This piece joins a servo's mounting plate to a slide's channel and holds the screw's thrust bearings. 1,000 a year, indoors.

Datum: channel end y 0 (motor toward -y), base z 0, centre x 0. Screw axis z 21.
- Bearings: 19 mm outside, y -10.5 to 1.5. Retainer screws: M2.5, 26 mm circle, 55° off horizontal.
- Bearings' lock nut, turning with the screw: 14 mm across flats, 16.2 mm over corners, y -19.5 to -11.5; set screw reached from above.
- Channel: M3 threads at x ±26.5, z 3.5 and 16; 3 mm dowels at x ±19, z 3.2, 4 mm proud.
- Motor plate at y -59: 30 mm spigot, four M3 on a 40 mm circle, 30° off horizontal.
- Coupling: 26 mm diameter, y -52 to -20, enters from the motor end, clamped from above.
- Cover: seat z 42.5, M3 at x ±12, y -6; lips 59.6 mm apart.
- Carriage seals may dip 3.8 mm in, at x ±11.5 to 22.1, z 8 to 33; tongues to x ±25.1 at z 12.3.
- Clear the mounting surface.
- Axial load toward the motor: 4 kN, clamping included.

Two bores must share one axis, and at 1,000 a year a casting would still need all that machining. So I mill it from 6061 bar and anodise it with the fits masked.

A 10 mm front wall and a 15 mm rear wall are joined by a closed floor and two top rails, 9.5 mm square. The 40 x 34 mm top window reaches the clamp screws. The 28 mm throat lets the 26 mm coupling through.

The bearings stop against a shoulder with a 17 mm bore. Allowing for the ring's chamfer, 4 kN on about 45 mm² is 90 MPa, which 6061-T6 bears.

Side recesses leave 10 mm legs for the channel screws. A key reaches them through four 3.5 mm holes in the front wall, outside the motor plate. Pockets 4 mm deep take the seals. The base stands 0.5 mm clear, so only the channel touches the machine.

The part in build123d (millimetres):

```python
"""Motor housing."""

import math
from build123d import *

PITCH = {2.5: 0.45, 3: 0.5, 4: 0.7, 5: 0.8}  # ISO coarse threads
CLEAR = {2.5: 2.9, 3: 3.4, 5: 5.5}  # clearance holes
RUN_OUT = 2  # pitches drilled below a thread
DRILL_POINT = 118
LEAD_IN = 0.3
BREAK = 0.3  # edges of faces, windows and holes


def both(*points):
    """Each point (x, ...) and its mirror image in x."""
    return [(side * x, *rest) for x, *rest in points for side in (1, -1)]


def on_circle(d, angles, z):
    """Points (x, z) on a circle about an axis at height z."""
    return [(d / 2 * math.cos(math.radians(a)), z + d / 2 * math.sin(math.radians(a))) for a in angles]


AXIS_Z = 21
CHANNEL_L = 500
CHANNEL_W = 60
SIDE_STEP = 0.5
SIDE_X = CHANNEL_W / 2 - SIDE_STEP
END_SCREW_X = 26.5
END_SCREW_Z = (3.5, 16)
END_SCREWS = both(*[(END_SCREW_X, z) for z in END_SCREW_Z])
DOWELS = both((19, 3.2))
DOWEL_D = 3
DOWEL_OUT = 4
DOWEL_SLIP_D = DOWEL_D + 0.02
DOWEL_SPARE = 1.5
RACE_Z = 12.3
HEAD_Z0, HEAD_Z1, HEAD_CHAMFER = 0.5, 42.5, 0.5
HOUSING_L, FRONT_T, REAR_T, LEG_T = 59, 10, 15, 10
WINDOW_W = 40
WINDOW_R = 1.5  # the window's corners keep the cutter's radius
ARCH_Z, ARCH_FRONT_R, ARCH_REAR_R, RECESS_R = 33, 5, 3.5, 1
SILL_Z, SILL_R = 10.5, 2.8
WELL_W, WELL_Z, WELL_R = 32, 4.5, 6.5  # room under the coupling
KEY_HOLE_D = 3.5  # lets a key through to the housing's screws
PILOT_D, PILOT_DEPTH, THROAT_D = 30, 4, 28  # takes the motor plate's spigot, H7
SEAT_D, SHOULDER_T, SHOULDER_D = 19, 4.5, 17  # H7 for two 719/8 bearings
END_T = 11
POCKET_X0, POCKET_X1, POCKET_Z0, POCKET_Z1 = 11, 22.7, 7.3, 33.7  # room for the end seals when a bumper gives
POCKET_DEPTH, POCKET_R, POCKET_LOBE_X = 4, 2.5, 22.9
ADAPTER_SCREWS = on_circle(40, (30, 150, 210, 330), AXIS_Z)  # M3
ADAPTER_THREAD = 6
COVER_Y0 = -LEG_T
COVER_Y1 = CHANNEL_L + END_T
BAND_X = 12
COVER_SCREW_IN = 4
COVER_THREAD = 6.5
COVER_SCREWS = both((BAND_X, COVER_Y0 + COVER_SCREW_IN), (BAND_X, COVER_Y1 - COVER_SCREW_IN))
PAIR_Y0 = SHOULDER_T - REAR_T
RETAINER_THREAD = 6
RETAINER_SCREWS = on_circle(26, (55, 125, 235, 305), AXIS_Z)  # M2.5 button heads, at 0.2 N m: 1.6 kN on the outer rings
AHEAD = (0, 1, 0)
BACK = (0, -1, 0)


def section(y):
    """The plane across the slide at y; sketches on it are drawn in x and z."""
    return Plane.XZ.offset(-y)


def facing(way, *points):
    """Places whose z points the given way."""
    return [Plane(origin=point, z_dir=way).location for point in points]


def at_y(y, points):
    return [(x, y, z) for x, z in points]


def mirrored(half):
    """A closed outline from its right half."""
    return [*half, *[(-x, z) for x, z in reversed(half)]]


def turned(profile, axis=Axis.Z):
    """A solid of revolution from (radius, place along the axis)."""
    with BuildPart() as body:
        with BuildSketch(Plane.XZ if axis == Axis.Z else Plane.XY):
            Polygon(*profile, align=None)
        revolve(axis=axis)
    return body.part


def point_of(d):
    return d / 2 / math.tan(math.radians(DRILL_POINT / 2))


def reamed(d, depth):
    """A dowel's blind hole below z = 0, with its mouth broken."""
    return turned([(0, 0), (0, -depth - point_of(d)), (d / 2, -depth), (d / 2, -BREAK), (d / 2 + BREAK, 0)])


def tapped(d, thread, depth=None):
    """What spot drill, drill and tap take away below z = 0."""
    core, depth = d - PITCH[d], depth or thread + RUN_OUT * PITCH[d]
    return turned([(0, 0), (0, -depth - point_of(core)), (core / 2, -depth), (core / 2, -thread), (d / 2, -thread), (d / 2, -BREAK), (d / 2 + BREAK, 0)])


def bored(*steps):
    """A stepped bore below z = 0 from (diameter, depth), with a lead-in."""
    profile, z = [(0, 0), (steps[0][0] / 2 + LEAD_IN, 0)], -LEAD_IN
    for d, depth in steps:
        profile += [(d / 2, z), (d / 2, -depth)]
        z = -depth
    return turned([*profile, (0, z)][::-1])


def seal_pockets():
    """In x and z: what the carriage's seals and tongues dip into."""
    with BuildSketch() as pockets:
        with Locations(((POCKET_X0 + POCKET_X1) / 2, (POCKET_Z0 + POCKET_Z1) / 2)):
            RectangleRounded(POCKET_X1 - POCKET_X0, POCKET_Z1 - POCKET_Z0, POCKET_R)
        with Locations((POCKET_LOBE_X - POCKET_R, RACE_Z)):
            SlotCenterToCenter(2 * POCKET_R, 2 * POCKET_R)
        mirror(about=Plane.YZ)
    return pockets.sketch


HEAD_OUTLINE = mirrored([(SIDE_X - HEAD_CHAMFER, HEAD_Z0), (SIDE_X, HEAD_Z0 + HEAD_CHAMFER), (SIDE_X, HEAD_Z1 - HEAD_CHAMFER), (SIDE_X - HEAD_CHAMFER, HEAD_Z1)])
WINDOW_Y0, WINDOW_Y1 = FRONT_T - HOUSING_L, -REAR_T


def screw_recess():
    """The room in the housing's right side for the screws' heads, with a blend to the leg."""
    with BuildSketch() as arch:
        Polygon((WINDOW_Y0, -ARCH_Z), (-LEG_T, -ARCH_Z), (-LEG_T, ARCH_Z), (WINDOW_Y0, ARCH_Z), align=None)
        front, rear = arch.vertices().group_by(Axis.Y)[-1].sort_by(Axis.X)
        fillet(front, ARCH_FRONT_R)
        fillet(arch.vertices().sort_by_distance(rear)[0], ARCH_REAR_R)
    with BuildPart() as recess:
        with BuildSketch(Plane.YZ.offset(WINDOW_W / 2)):
            add(arch.sketch)
        extrude(amount=SIDE_X - WINDOW_W / 2)
        fillet(recess.edges().group_by(Axis.X)[0], RECESS_R)
        with BuildSketch(Plane.YZ.offset(WINDOW_W / 2)):  # along the window the corner is sharp
            add(arch.sketch)
            split(bisect_by=Plane.YZ.offset(WINDOW_Y1), keep=Keep.BOTTOM)
        extrude(amount=SIDE_X - WINDOW_W / 2)
    return recess.part


middle, length = (WINDOW_Y0 + WINDOW_Y1) / 2, WINDOW_Y1 - WINDOW_Y0
with BuildPart() as housing:
    with BuildSketch(section(0)):
        Polygon(*HEAD_OUTLINE, align=None)
    extrude(amount=HOUSING_L, dir=BACK)
    chamfer(housing.faces().filter_by(Axis.Y).edges(), BREAK)
    with BuildSketch(Plane.XY.offset(HEAD_Z1)):  # top window
        with Locations((0, middle)):
            RectangleRounded(WINDOW_W, length, WINDOW_R)
    extrude(amount=ARCH_Z - ARCH_FRONT_R - HEAD_Z1, mode=Mode.SUBTRACT)
    chamfer(housing.faces().sort_by(Axis.Z)[-1].inner_wires()[0].edges(), BREAK)
    with BuildSketch(Plane.XY.offset(WELL_Z)):  # well under the coupling
        with Locations((0, middle)):
            RectangleRounded(WELL_W, length, WELL_R)
    extrude(amount=ARCH_Z - WELL_Z, mode=Mode.SUBTRACT)
    with BuildSketch(Plane.YZ) as window:  # side windows
        Polygon((WINDOW_Y0, SILL_Z), (WINDOW_Y1, SILL_Z), (WINDOW_Y1, ARCH_Z), (WINDOW_Y0, ARCH_Z), align=None)
        fillet(window.vertices().group_by(Axis.Y)[-1].sort_by(Axis.X)[0], ARCH_FRONT_R)
        fillet(window.vertices().group_by(Axis.Y)[0], SILL_R)
    extrude(amount=SIDE_X, both=True, mode=Mode.SUBTRACT)
    add(screw_recess(), mode=Mode.SUBTRACT)
    mirror(screw_recess(), about=Plane.YZ, mode=Mode.SUBTRACT)
    rims = housing.edges().filter_by(lambda edge: abs(edge.center().X) > SIDE_X - 0.01 and edge.center().Z < ARCH_Z + 0.1)
    chamfer(rims.filter_by_position(Axis.Y, WINDOW_Y0 - 0.1, 0.1 - LEG_T), BREAK)
    with BuildSketch(section(0)):
        add(seal_pockets())
    extrude(amount=POCKET_DEPTH, dir=BACK, mode=Mode.SUBTRACT)
    with Locations(*facing(BACK, (0, -HOUSING_L, AXIS_Z))):
        add(bored((PILOT_D, PILOT_DEPTH), (THROAT_D, FRONT_T)), mode=Mode.SUBTRACT)
    with Locations(*facing(BACK, *at_y(-HOUSING_L, ADAPTER_SCREWS))):
        add(tapped(3, ADAPTER_THREAD), mode=Mode.SUBTRACT)
    with Locations(*facing(BACK, *at_y(-HOUSING_L, END_SCREWS))):
        add(bored((KEY_HOLE_D, FRONT_T)), mode=Mode.SUBTRACT)
    with Locations(*facing(AHEAD, (0, 0, AXIS_Z))):
        add(bored((SEAT_D, -PAIR_Y0), (SHOULDER_D, REAR_T)), mode=Mode.SUBTRACT)
    with Locations(*facing(AHEAD, *at_y(0, RETAINER_SCREWS))):
        add(tapped(2.5, RETAINER_THREAD), mode=Mode.SUBTRACT)
    with Locations(*facing(AHEAD, *at_y(0, END_SCREWS))):
        add(bored((CLEAR[3], LEG_T)), mode=Mode.SUBTRACT)
    with Locations(*facing(AHEAD, *at_y(0, DOWELS))):
        add(reamed(DOWEL_SLIP_D, DOWEL_OUT + DOWEL_SPARE), mode=Mode.SUBTRACT)
    with Locations(*[(x, y, HEAD_Z1) for x, y in COVER_SCREWS[:2]]):
        add(tapped(3, COVER_THREAD), mode=Mode.SUBTRACT)

result = housing.part
```
